This part carries a 17 kg, 2.2 kW motor upright over an immersed pump, in line with the pump's shaft, and encloses the coupling between them. From the top of the pump's bearing housing, a face 124 mm across with four M6 threads on a 108 mm circle, the bearing's 47 mm outer ring lies 1.8 mm down in its bore and must be held there over its outer 3 mm; the coupling, 40 mm across, reaches from 12 to 78 mm up, with clamping screws at 24 and 66 mm on one side; the motor's 50 mm shaft must end at 53 mm. The motor has a 140 mm face, a spigot 95 mm across and 3 mm high, and four M8 threads on 115 mm; torque peaks at 15 N m, the cold pump draws condensation, fingers must not reach the coupling, and 400 are needed a year.

Two flanges of different size on a hollow waist suit a casting. At 400 a year a sand mould with one core is enough. Aluminium A356 casts well, keeps the lifted pump light and does not rust in condensation.

- **Height:** 53 + 50 = 103 from housing to motor face.
- **Centring:** a turned spigot of 46.96 enters the bearing's bore by 1.8. It centres the stool, but alone it would not surely hold the outer ring: the bearing may be up to 0.12 narrower than its nominal width, which leaves that much play. Shim rings 0.05 thick, 41 inside and 46.9 outside, fill it: as many go on the outer ring as make the foot stand 0.02 to 0.07 off the housing before its screws are tightened. The spigot is turned no longer than 1.8, as shims can only add to it. At the top, a 95 recess 3.5 deep takes the motor's spigot.
- **Waist:** 88 outside and 74 inside, which clears the coupling by 17 and leaves room outside for the M8 heads. Beside the slot, the motor's weight gives about 167 / 1,730 = 0.1 MPa.
- **Slot:** one, 7 wide and 68 high, passes a key to both clamping screws, but lets no finger reach the coupling, which runs 44 - 20 = 24 behind the waist's outer face. ISO 13857 asks for 20 behind a slot of 6 to 8, but for 80 behind one of 8 to 10. Drawn at 7, the slot has 1 in hand for the sand mould's tolerance.
- **Floor:** it falls by 0.8 from the shaft's eye to the wall, and the slot starts just below it. Condensation runs out there, away from the bearing.

The model, in OpenSCAD:

```openscad
// Motor stool. A sand casting; the spigot under its foot centres it in the bearing's bore and clamps the outer ring through shims.

$fn = 128;
eps = 0.01;

// Clearance holes for M6 and M8
CLEAR_6 = 6.6;
CLEAR_8 = 9;

// Chamfers: lead-ins, and edges that are only broken
EDGE = 0.5;
BURR = 0.3;

BEARING_D = 47;
BEARING_Z = 10;
BEARING_H = 22.2;
BEARING_TOP = BEARING_Z + BEARING_H;
PUMP_BOSS_D = 124;
PUMP_BOSS_H = 34;

STOOL_H = 103;
STOOL_FOOT = 10;
STOOL_HEAD = 12;
STOOL_WAIST = 88;
STOOL_BORE = 74;
STOOL_EYE = 41;
STOOL_FILLET = 4;
STOOL_BOLTS = 108;
STOOL_SLOT = [68, 7];
STOOL_SLOT_Z = 44.5;
STOOL_FLOOR = [11, 11.8];  // the floor falls from the eye to the slot

MOTOR_FACE = 140;
MOTOR_BOLTS = 115;
MOTOR_SPIGOT = 95;
MOTOR_RECESS = 3.5;

tip = BEARING_TOP - PUMP_BOSS_H;  // turned no longer; shims fill the play to the outer ring
spigot = BEARING_D - 0.04;
head = STOOL_H - STOOL_HEAD;
recess = STOOL_H - MOTOR_RECESS;

function unit(v) = v / norm(v);

// Points of an arc of radius r that rounds corner b between a and c
function fillet(a, b, c, r, steps = 12) =
    let (
        u = unit(a - b),
        v = unit(c - b),
        half = acos(u * v) / 2,
        centre = b + unit(u + v) * r / sin(half),
        first = b + u * r / tan(half) - centre,
        start = atan2(first[1], first[0]),
        sweep = (180 - 2 * half) * sign(u[1] * v[0] - u[0] * v[1])
    )
    [for (k = [0 : steps])
        let (angle = start + sweep * k / steps)
        centre + r * [cos(angle), sin(angle)]];

// Points that chamfer corner b between a and c
function chamfer(a, b, c, size) = [b + unit(a - b) * size, b + unit(c - b) * size];

// Revolves [diameter, z] corners about z; a third number chamfers its corner, a fourth one fillets it
module turned(profile) {
    count = len(profile);
    corners = [for (p = profile) [p[0] / 2, p[1]]];
    rotate_extrude()
        polygon([
            for (i = [0 : count - 1])
                let (
                    p = profile[i],
                    a = corners[(i + count - 1) % count],
                    b = corners[i],
                    c = corners[(i + 1) % count]
                )
                each len(p) == 4 ? fillet(a, b, c, p[3])
                   : len(p) == 3 ? chamfer(a, b, c, p[2])
                   : [b]
        ]);
}

// Holes along z between two heights, at even places on a bolt circle
module pierce(d, bolts, count, zs, start = 0) {
    for (k = [0 : count - 1])
        rotate([0, 0, start + k * 360 / count])
            translate([bolts / 2, 0, zs[0] - eps])
                cylinder(d = d, h = zs[1] - zs[0] + 2 * eps);
}

module slot(size) {
    hull()
        for (side = [-1, 1])
            translate([0, side * (size[0] - size[1]) / 2])
                circle(d = size[1]);
}

difference() {
    turned([
        [STOOL_BORE, STOOL_FLOOR[0], 0, STOOL_FILLET],
        [STOOL_EYE, STOOL_FLOOR[1]],
        [STOOL_EYE, tip, BURR],
        [spigot, tip, BURR],
        [spigot, 0],
        [PUMP_BOSS_D, 0, EDGE],
        [PUMP_BOSS_D, STOOL_FOOT],
        [STOOL_WAIST, STOOL_FOOT, 0, STOOL_FILLET],
        [STOOL_WAIST, head, 0, STOOL_FILLET],
        [MOTOR_FACE, head],
        [MOTOR_FACE, STOOL_H, EDGE],
        [MOTOR_SPIGOT, STOOL_H, EDGE],
        [MOTOR_SPIGOT, recess],
        [STOOL_BORE, recess]
    ]);

    // drains the floor, and passes a key to the coupling's screws, but no finger: it must stay within 8 as cast
    translate([0, -(STOOL_BORE / 2 - STOOL_FILLET), STOOL_SLOT_Z])
        rotate([90, 0, 0])
            linear_extrude(height = STOOL_WAIST)
                slot(STOOL_SLOT);

    pierce(CLEAR_6, STOOL_BOLTS, 4, [0, STOOL_FOOT]);
    pierce(CLEAR_8, MOTOR_BOLTS, 4, [head, STOOL_H], 45);
}
```
